In a robot's forearm, two motors at the rear each drive a gear stage at the wrist, nearly a metre away. Design the long middle piece of that drive line.

- At each end it joins a steel end piece, whose shoulder and 16 mm long spigot can be turned to suit. The two shoulders face each other 855 mm apart.
- The complete line is 951 mm long, and is held only at its ends.
- It turns at up to 3,790 rpm in both directions and carries up to 30 N m.
- It runs through a cast passage of 42 mm, inside a dry housing. The elbow motor's shaft, 46 mm thick there, crosses the passage of one of the two lines 184 mm from the rear shoulder, with 41 mm between the axes. Near the wrist, another motor's body stands 20.5 mm from the axis of each line.
- Two go into each robot, so 2,000 are needed a year.

Whirling decides this piece, not torque. A solid 20 mm bar, 951 mm long and free to tilt at its ends, would whirl at about 2,700 rpm, below the working speed. A tube has the same steel further out: 30 x 1.5 mm reaches about 5,400 rpm on the same assumption, 1.4 times the top speed.

Torque hardly matters. 30 N m makes 30,000 × 15/27,300 = 16 MPa of shear.

The end pieces get spigots of 26.96 mm for the 27 mm bore, and shoulders of 30 mm, flush with the outside, so a weld can run round each joint. Drawn tube can be 0.1 mm off in the bore, so each spigot is turned 0.04 mm under the bore that it goes into. In the 42 mm passage the tube has 6 mm of room, but only 41 − 23 − 15 = 3 mm where the elbow motor's shaft crosses, and 5.5 mm beside the motor near the wrist. A trued line clears both; a 36 mm tube would touch the crossing shaft. It is precision tube in S355, which welds well, sawn to 855 mm with nothing else machined. After welding, the whole line has to be trued and balanced.

The model, in FreeCAD:

```python
"""Connecting shaft. A tube, so that it whirls well above its motor's top speed.
It lies along z, which runs forward; z = 0 is the wrist's centre, 529 mm ahead of the tube's front end."""

import FreeCAD as App
import Part
from FreeCAD import Vector

ARM_L = 1200
ARM_REAR = -196
COUPLING_X = -480
PLUG_IN = 40
SHAFT_TUBE_D, SHAFT_TUBE_WALL, STUB_L, SHAFT_FLOAT = 30, 1.5, 48, 4


def drum(d, z0, z1, bore=0):
    solid = Part.makeCylinder(d / 2, z1 - z0, Vector(0, 0, z0))
    if bore:
        solid = solid.cut(Part.makeCylinder(bore / 2, z1 - z0, Vector(0, 0, z0)))
    return solid


SHAFT_START, SHAFT_END = ARM_REAR - ARM_L - PLUG_IN + SHAFT_FLOAT, COUPLING_X - 1  # the rear end slides in its motor

shaft = drum(SHAFT_TUBE_D, SHAFT_START + STUB_L, SHAFT_END - STUB_L, bore=SHAFT_TUBE_D - 2 * SHAFT_TUBE_WALL)

result = shaft
Part.show(result)
```
